A roller table's deck rests on four screw jacks, each rated 25 kN, and needs a piece that joins the deck's steel channel to the jack's round head, 106 mm across. From the jack's axis, the channel's lower flange lies above it from −19 to +25 mm across the table; the head has four M8 threads at ±38 mm across and ±22 mm along, and its screws must go in from above. The hall is wet and dusty, and we need 160 a year.

The jack's head is much wider than the 44 mm flange, so its screws pass on both sides of the channel. A plate welded under the flange gives them something to clamp. The M8 heads then lie beside the channel, with at least 6 mm to its edge, and a key reaches them from above.

Across the table the pad is 106 mm wide, like the head. Along the channel it is 150 mm, which gives longer welds than the head's width would.

At 25 kN the head presses with 2.8 MPa, and the pad overhangs the flange by up to 34 mm. That bends 12.7 mm plate to about 60 MPa, so S235 is enough. It is laser-cut with four 9 mm holes, tumbled to break its edges, and painted with the deck.

The part in OpenSCAD (millimetres):

```openscad
// Jack pad.

$fn = 96;

T13 = 12.7;
CLEAR_M8 = 9;  // ISO 273, medium
JACK_HEAD_BOLTS = [44, 76];
JACK_PAD = [150, 106];
CORNER_R = 5;
eps = 0.01;

module grid(size) {
    for (i = [-1, 1], j = [-1, 1])
        translate([i * size[0] / 2, j * size[1] / 2])
            children();
}

module pad() {
    difference() {
        linear_extrude(height = T13)
            offset(r = CORNER_R)
                square([JACK_PAD[0] - 2 * CORNER_R, JACK_PAD[1] - 2 * CORNER_R], center = true);

        grid(JACK_HEAD_BOLTS)
            translate([0, 0, -eps])
                cylinder(d = CLEAR_M8, h = T13 + 2 * eps);
    }
}

pad();
```
